Design the dark pane that fills the opening in front of a depth camera on a hospital robot, so that only the lenses show.

- Opening: 90 × 33 mm, corner radius 4 mm, in a 3 mm plastic panel that is nearly flat there: it curves back about 0.9 mm from the middle of the opening to each end.
- Behind the panel a camera frame gives a ledge about 3 mm high along the top and bottom edges, level with the panel's inner face and curved like it. The pane is glued there.
- Three lens barrels reach 2 mm forward from that ledge, on the horizontal centre line: 8 mm diameter at 29 left, 6 mm at 13 left, 8 mm at 29 right, seen from the front with the panel upright.
- The camera works with infrared light, which the pane must not block.
- The panel gets wiped and bumped.
- 300 a year.

The pane should hide the camera's case without shading it, so I take dark acrylic that passes infrared. It is flat and the number is small: laser cutting needs no tool and leaves a clean edge. It also leaves stress there, which the alcohol in hospital wipes can turn into cracks, so the cut panes are annealed for two hours at 80 °C and cooled slowly before they are glued.

At 2 mm thick it ends level with the barrels and stays about 1 mm below the panel's face in the middle, where bumps and trolleys meet the panel first.

The outline is 89.7 × 32.6 mm with 3.8 mm corners. That leaves 0.15 mm at each end and 0.2 mm above and below, enough to drop it in without a visible gap, and almost 3 mm of each long edge lies over the ledge for the glue. The flat pane touches the curved ledge only in the middle and stands about 0.9 mm off it at the ends, so the glue must be one that fills this gap, such as neutral-cure silicone.

The lens holes are 0.6 mm larger than their barrels. The barrels therefore look through air, not through plastic, and small errors in the camera's position don't load the pane.

CAD program (FreeCAD, mm):

```python
"""Depth window."""

import FreeCAD as App
import Part
from FreeCAD import Vector

DEPTH_FACE = (90, 33)
DEPTH_R = 4
DEPTH_LENSES = [(-29, 8), (-13, 6), (29, 8)]
PANE_T = 2


def rod(d, start, end):
    """A cylinder from one point to another."""
    way = Vector(*end) - Vector(*start)
    return Part.makeCylinder(d / 2, way.Length, Vector(*start), way)


size = DEPTH_FACE
radius = DEPTH_R
eyes = DEPTH_LENSES

wide = size[0] - 0.3
high = size[1] - 0.4
window = Part.makeBox(wide, high, PANE_T, Vector(-wide / 2, -high / 2, 0))
corners = [e for e in window.Edges if e.BoundBox.ZLength > PANE_T / 2]
window = window.makeFillet(radius - 0.2, corners)

for x, d in eyes:
    window = window.cut(rod(d + 0.6, (x, 0, 0), (x, 0, PANE_T)))

result = window
Part.show(result)
```
